This is one of four corner posts of a weighed frame inside a vacuum chamber. Heights are from the post's foot. Level beams, 60 square, meet its inner face at the foot and at the top, with centres at 30 and 1925, and the upper beam's top is the frame's top at 1955.

The worst case is a pressurised bag. Brackets at 265 and 1596 each push the post 7.7 kN outward and 7.7 kN forward. A tie at 1594 to the post behind takes the upper forward push. The post also carries a quarter of a hanging 1,000 kg bag.

Sideways, measured from the frame's centre line, a conveyor guide reaches out to 535 and the doorway that the frame must pass ends at 585. Fore and aft there is room. 80 a year.

Only 50 mm is free sideways, so the post must be slim in that direction and gain its strength from the other. A rectangular tube of 40 x 80 x 5 fits, with the 40 across. It is sawn square to 1955 mm, and needs no holes because beams, brackets and tie are welded on.

I treat the beams as pins. Outward, the upper bracket causes 7.3 kN x 329 mm = 2.4 kN m; on about 12,700 mm³ that is 190 MPa. At the lower bracket the outward push gives 150 MPa, and the forward push adds about 80 on the stiffer axis, about 230 MPa together. The hanging bag adds only 2.5 kN / 1,060 mm² = 2 MPa.

Mild steel would be at its yield there. S355 leaves a factor of 1.5 in the same outline, so I use that.

The part in FreeCAD (millimetres):

```python
"""Scale post."""

import FreeCAD as App
import Part
from FreeCAD import Vector

ROLLER_TOP = 595
BED_ROLLER_D = 80
BED_CHANNEL = (100, 40, 6)
BED_AXLE_Z = ROLLER_TOP - BED_ROLLER_D / 2
BED_BASE_Z = BED_AXLE_Z - BED_CHANNEL[0] / 2
CAR_TUBE = (60, 60, 4)
SCALE_POST = (40, 80, 5)
SCALE_TOP = 2400
SCALE_Z = BED_BASE_Z - CAR_TUBE[1]


def rounded_bar(width, height, length, radius):
    """Rectangular bar along z with rounded long edges."""
    bar = Part.makeBox(width, height, length, Vector(-width / 2, -height / 2, 0))
    long_edges = [e for e in bar.Edges if e.BoundBox.ZLength > length / 2]
    return bar.makeFillet(radius, long_edges)


def tube(section, length):
    """Rectangular tube along z."""
    width, height, wall = section
    outer = rounded_bar(width, height, length, 1.5 * wall)
    inner = rounded_bar(width - 2 * wall, height - 2 * wall, length, wall / 2)
    return outer.cut(inner)


def make_scale_post():
    return tube(SCALE_POST, SCALE_TOP - SCALE_Z)


result = make_scale_post()
Part.show(result)
```
